Five brass terminals, 12 mm wide, 22 long and 16 high, pass 32 A at 230/400 V in an outdoor wall charger and need a carrier that holds them apart at 20 mm pitch. From the centre line, the live terminals' cable ends and the base's floor, the carrier stands over four bosses, 6.3 mm across at the foot, at (±30, -7.5/44), under a cap 20.5 mm up that holds the terminals down 3 mm below itself; cores up to 7 mm across enter 7.5 mm above the floor, spring clips 12 mm wide stand 23 mm off the far ends, and the earth terminal, on the left, sits 1 mm further up. Each clamping screw is tightened with 5 Nm, docking pushes each terminal toward its cable with 18 N and undocking pulls it back, the air is at -30 to +40 °C before the contacts warm it, and 100,000 are needed a year.

The carrier touches warm metal and takes the torque of the clamping screws, so I mould it in PA6-GF30 V0, which stays stiff when warm.

Ribs 1.4 to 1.8 mm thick part it into five bays, in the 20 - 12 = 8 mm between neighbouring terminals. In each bay, two cross-ribs 2.1 mm thick and 15 mm apart hold the terminal's sides. The screw's 5 Nm becomes 5000 / 15 = 333 N on each, or 333 / (2.1 · 16) = 10 MPa. The cross-ribs line up from bay to bay, so they support one another, except at the two ends of the row, where there is only the outer wall. There the 333 N, on average 8 mm up, would bend a foot 2.5 mm thick and 4.8 mm deep with 333 · 8 / (2.5 · 4.8² / 6) = 278 MPa, against a strength of about 100 MPa when moist, and the thin wall cannot make up the difference. So each of these four cross-ribs has a buttress outside the wall, 2.5 mm thick at the foot, 6 mm deep and as high as the terminal, which brings the stress down to 333 · 8 / (2.5 · 10.8² / 6) = 55 MPa.

The wall at the cable end takes the docking push and has a notch 7.7 mm wide for each core. A step 1.5 mm high behind each terminal takes the pull of undocking.

Two round holes near the clips fit the upper bosses with 0.3 mm a side at the foot, because the clips must meet their pins. The lower bosses stand in open slots, so their distance from the upper ones need not be exact.

The part in CadQuery (millimetres):

```python
"""Terminal block. The terminals' heat-resistant carrier: it sits over the base's four bosses, under the cap.

The live terminals' cable ends lie at y = 145, and the base's floor at z = 2.5.
"""

from itertools import pairwise
import cadquery as cq

WALL = 2.5
RIB_DRAFT = 0.6
RIB = 1.8
RIB_FILLET = 0.8
BOSS = 6
POLE_PITCH, TERMINAL_Y, EARTH_LEAD = 20, 145, 1
POLES = [k * POLE_PITCH for k in range(-2, 3)]
TERMINALS = [(x, TERMINAL_Y + EARTH_LEAD * (x == POLES[0])) for x in POLES]
TERMINAL_W = 12
TERMINAL_L = 22
TERMINAL_H = 16
WIRE_BORE = 7
TERMINAL_Z = 4
BLOCK_Y = (135, 196)
CAP_Z = 23
BAY_WALL, BOSS_PLAY, GUIDE_YS, GUIDE_T = 1.4, 0.3, (TERMINAL_Y + 5.5, TERMINAL_Y + TERMINAL_L - 1.5), 2.1
CAP_SCREWS = [(x, y) for x in (-30, 30) for y in (137.5, 189)]
BUTTRESS, BUTTRESS_T = 6, 2.5


def rib(x, y, w, h, z0, z1):
    """A rib or cored slot, w by h at z0, that narrows toward z1."""
    return cq.Workplane("XY", origin=(x, y, z0)).rect(w, h).extrude(z1 - z0, taper=RIB_DRAFT)


def bay(x, low, high):
    body = rib(x, (low + high) / 2, POLE_PITCH - BAY_WALL, high - low, CAP_Z, TERMINAL_Z)
    return body.edges("not >Z").fillet(RIB_FILLET)


block = rib(0, sum(BLOCK_Y) / 2, len(POLES) * POLE_PITCH + RIB, BLOCK_Y[1] - BLOCK_Y[0] + RIB, WALL, CAP_Z)
block = block.edges("<<Z[1]").edges(">Y").fillet(RIB_FILLET + BAY_WALL)

# buttresses outside both ends of the row, in line with the cross-ribs that take the screws' torque
for y in GUIDE_YS:
    block = block.union(rib(0, y, len(POLES) * POLE_PITCH + RIB + 2 * BUTTRESS, BUTTRESS_T, WALL, TERMINAL_Z + TERMINAL_H))

for x, y in TERMINALS:
    cross_walls = [(BLOCK_Y[0] - 5, 0), (y - 1, BAY_WALL), *((guide, GUIDE_T) for guide in GUIDE_YS), (BLOCK_Y[1], BAY_WALL)]
    for (y0, t0), (y1, t1) in pairwise(cross_walls):
        block = block.cut(bay(x, y0 + t0 / 2, y1 - t1 / 2))

for x, y in TERMINALS:
    block = (
        block.cut(rib(x, y - 1, WIRE_BORE + 0.7, 4, CAP_Z, TERMINAL_Z + 1))
        .cut(rib(x, y + TERMINAL_L / 2 + 0.5, TERMINAL_W + 0.6, TERMINAL_L + 1.6, CAP_Z, TERMINAL_Z))
        .union(rib(x, y + TERMINAL_L + 1, TERMINAL_W, RIB, TERMINAL_Z, TERMINAL_Z + 1.5))
    )

# two holes beside the clips place it; the far bosses stand in open slots
hole = BOSS + 0.7 + 2 * BOSS_PLAY
holes = (
    cq.Workplane("XY", origin=(0, 0, CAP_Z))
    .pushPoints(CAP_SCREWS[1::2])
    .circle(hole / 2)
    .extrude(WALL - CAP_Z, taper=RIB_DRAFT)
)
slots = (
    cq.Workplane("XY", origin=(0, -BOSS / 2, CAP_Z))
    .pushPoints(CAP_SCREWS[::2])
    .slot2D(BOSS + hole + BOSS_PLAY, hole + BOSS_PLAY, 90)
    .extrude(WALL - CAP_Z, taper=RIB_DRAFT)
)

result = block.cut(holes).cut(slots)
```
